In the lid of a benchtop thermal cycler, this part spreads the push of one 8 mm crossbar over the four springs of a heated platen, 275 N in all, and travels 4 mm down and back. From the middle of the springs' upper ends, the bar's axis runs along x, 10 mm up; the 14 mm springs stand at x ±51.5, y ±18 mm, each round a 5 mm shoulder screw whose head stops 1.5 mm above the spring; and a fixed 2 mm sheet, its top 21.5 mm below in the raised position, has slots of 2.2 x 10.8 mm (x by y) at x ±71, y ±21 mm, which must keep the part level and centred. The lid leaves 163 mm along x and 7.7 mm above the bar's axis, the platen reaches 105 °C, and 3,000 are needed a year.

One bar has to load four springs evenly and stay square over a 4 mm stroke. A single blank of 1.5 mm S355, laser cut, folded and zinc plated, does both without a joint.

Two ears 18 mm wide fold up to the bar, which passes through 8.1 mm holes. They stand just outside the springs, so the lever from spring to ear is only 9.75 mm. Lengthwise bending at the screw holes is 137.5 N x 9.75 mm / 15.5 mm³ = 86 MPa, about a quarter of the yield strength.

Four legs 10 mm wide fold down into the slots with 0.35 to 0.4 mm of play a side. They reach 24.5 mm below the springs' upper ends, so they still pass right through the sheet when the yoke is raised.

The flat plate ends at x ±58.5 mm, level with the springs' outer edges, so each spring has a full seat. The 5.4 mm holes let the shoulder screws slide as the platen gives way.

The model, in build123d:

```python
"""Yoke."""

import math
from build123d import *

K_FACTOR = 0.38
SHEET = 1.5
BLOCK_Y = 105
PLATE_Z = 163.5  # top of the sample plate under the platen, as a height in the cycler
PIVOT = (BLOCK_Y, 179)
CAM_R = 21
PLATEN_T = 6
PLATEN_Z = PLATE_Z + 2
GUIDES = [(x, y) for x in (-51.5, 51.5) for y in (-18, 18)]
GUIDE_L = 20
YOKE_X, EAR_W, LEG_X, LEG_YS, LEG_W = 62, 18, 71, (-21, 21), 10
SPRING_SEAT = 3
SPRING_L = SPRING_SEAT + GUIDE_L - SHEET
HEATER_Z = PLATEN_Z + PLATEN_T
SPRING_Z = HEATER_Z - SPRING_SEAT
YOKE_Z = SPRING_Z + SPRING_L
BAR_Z = PIVOT[1] + CAM_R
BAR_D = 8
CUT = Mode.SUBTRACT


def tan(angle):
    return math.tan(math.radians(angle))


def patch(x0, x1, y0, y1, r=0):
    with BuildSketch() as sketch:
        with Locations(((x0 + x1) / 2, (y0 + y1) / 2)):
            Rectangle(abs(x1 - x0), abs(y1 - y0))
        if r:
            fillet(sketch.vertices(), r)
    return sketch.sketch


def pads(w, l, r=0, at=((0, 0),)):
    with BuildSketch() as sketch:
        with Locations(*at):
            add(patch(-w / 2, w / 2, -l / 2, l / 2, r))
    return sketch.sketch


def discs(d, at=((0, 0),)):
    with BuildSketch() as sketch:
        with Locations(*at):
            Circle(d / 2)
    return sketch.sketch


def allowance(t, angle):
    return math.radians(abs(angle)) * t * (1 + K_FACTOR)


def gain(t, angle=90):
    """From a bend's line in the flat to the corner of the folded mid-planes."""
    return 1.5 * t * tan(abs(angle) / 2) - allowance(t, angle) / 2


def wall_bends(x, t, y0, y1):
    """Two walls that fold up, their outer faces at +-x."""
    line = x - t / 2 - gain(t)
    return [((line, y1), (line, y0), 90), ((-line, y0), (-line, y1), 90)]


def up_wall(x, t, height):
    """Where a height over the underside lies in the flat of such a wall."""
    return x - t - 2 * gain(t) + height


YOKE_BENDS = [(a, b, -90) for y in LEG_YS for a, b, _ in wall_bends(LEG_X + SHEET / 2, SHEET, y - LEG_W / 2 - 1, y + LEG_W / 2 + 1)]
YOKE_BENDS += wall_bends(YOKE_X, SHEET, -EAR_W / 2 - 1, EAR_W / 2 + 1)


def yoke_flat():
    """Two ears rise to the bar; four legs run in the fixed sheet's slots and keep the yoke level and centred."""
    x, leg = up_wall(YOKE_X, SHEET, BAR_Z - YOKE_Z), up_wall(LEG_X + SHEET / 2, SHEET, YOKE_Z + SHEET - PLATEN_Z)
    with BuildSketch() as sketch:
        Rectangle(2 * YOKE_X - 7, 2 * LEG_YS[1])
        RectangleRounded(2 * x + 14, EAR_W, 6)
        add(pads(2 * leg, LEG_W, 1, [(0, y) for y in LEG_YS]))
        add(discs(5.4, GUIDES) + discs(BAR_D + 0.1, [(-x, 0), (x, 0)]), mode=CUT)
    return sketch.sketch


flat = yoke_flat()
t = SHEET
bends = YOKE_BENDS

frames = [Plane((*a, 0), x_dir=Vector(b) - Vector(a), z_dir=(0, 0, 1)) for a, b, _ in bends]
zones = [f * patch(0, math.dist(a, b), -allowance(t, angle) / 2, allowance(t, angle) / 2) for f, (a, b, angle) in zip(frames, bends)]
flaps = [(face, [Solid.extrude(face, (0, 0, t))]) for face in (flat - zones).faces()]
for frame, (a, b, angle) in zip(frames, bends):
    width = allowance(t, angle)
    spans = (flat & Edge.make_line(a, b)).edges()
    root, flap = (min(flaps, key=lambda f: f[0].distance_to(spans[0].center() + frame.y_dir * s * width)) for s in (-1, 1))
    axis = Axis(frame.from_local_coords((0, -width / 2, 2 * t if angle > 0 else -t)), frame.x_dir * math.copysign(1, angle))
    root[1].extend(s.translate(-frame.y_dir * width).rotate(axis, abs(angle)) for s in flap[1])
    root[1].extend(Solid.revolve(Face.extrude(e.translate(-frame.y_dir * width / 2), (0, 0, t)), abs(angle), axis) for e in spans)

result = Part() + root[1]
```
